The frame of a brush-sanding head has two level plates, 140 mm apart. Motors stand on the upper one and brush spindles hang under the lower one. Design the end wall that joins them; each head has one at either end, so 80 are needed a year.

- Datum: y rearwards from the tool's axis, height from the lower plate's top.
- Upper plate: 12 mm thick, front edge at y -310. Lower plate: 20 mm thick, front edge at y -288. Both reach back to y 10, and stand 17 mm beyond the wall's inner face.
- A 12 mm back plate meets the wall's inner face from y -78 to -66, over the full height.
- All are aluminium, joined for good, and the plates are machined afterwards.
- Under the lower plate hangs a brush of 27 kg, its centre 560 mm down, shaken at 12 m/s².
- Wood dust; low weight counts.

Shaking the brush puts 27 x 12 x 0.56 = 180 N m into the lower plate, and the walls pass it up. The wall works as a web between the plates, so a flat piece is all it takes: 6061-T6, laser-cut and welded in.

I make it 12 mm thick, like the upper plate and the back plate, so that the welds heat both sides alike. It stands 5 mm inside the plates' ends, which leaves a ledge for the weld. In front it stays 15 mm behind the upper plate's edge and 13 mm behind the lower one's, so its front slopes with them.

At the bottom the wall ends at y -66, flush with the back plate. From there the rear edge slants up to y -5, giving the upper plate more support. Two 68 mm holes take out 0.24 kg. The rear one's edge, at y -88, leaves 10 mm in front of the back plate for a weld; 8 mm further back it would leave only 2 mm, and no room for one. So that plate is welded to the wall along its front over the full height, and along its rear too, where the wall runs on by 38 mm or more at the hole's height. Between the holes 32 mm remain. The same piece serves both ends of the head. It is powder-coated with the finished frame.

The part in CadQuery (millimetres):

```python
"""Housing side. X is the head's y; Y up from the spindle plate."""

import cadquery as cq

HOUSING_T = 12
HOUSING_H = 140
HOUSING_FRONT = -310
HOUSING_BACK = -72
SIDE_HOLES = (-222, -122)  # the rear one leaves 10 in front of the back plate, for its weld
SIDE_HOLE_D = 68

result = (
    cq.Workplane("XY")
    .polyline([
        (HOUSING_FRONT + 35, 0),
        (HOUSING_BACK + HOUSING_T / 2, 0),
        (-5, 77),
        (-5, HOUSING_H),
        (HOUSING_FRONT + 15, HOUSING_H),
    ])
    .close()
    .pushPoints([(y, HOUSING_H - 58) for y in SIDE_HOLES])
    .circle(SIDE_HOLE_D / 2)
    .extrude(HOUSING_T)
)
```
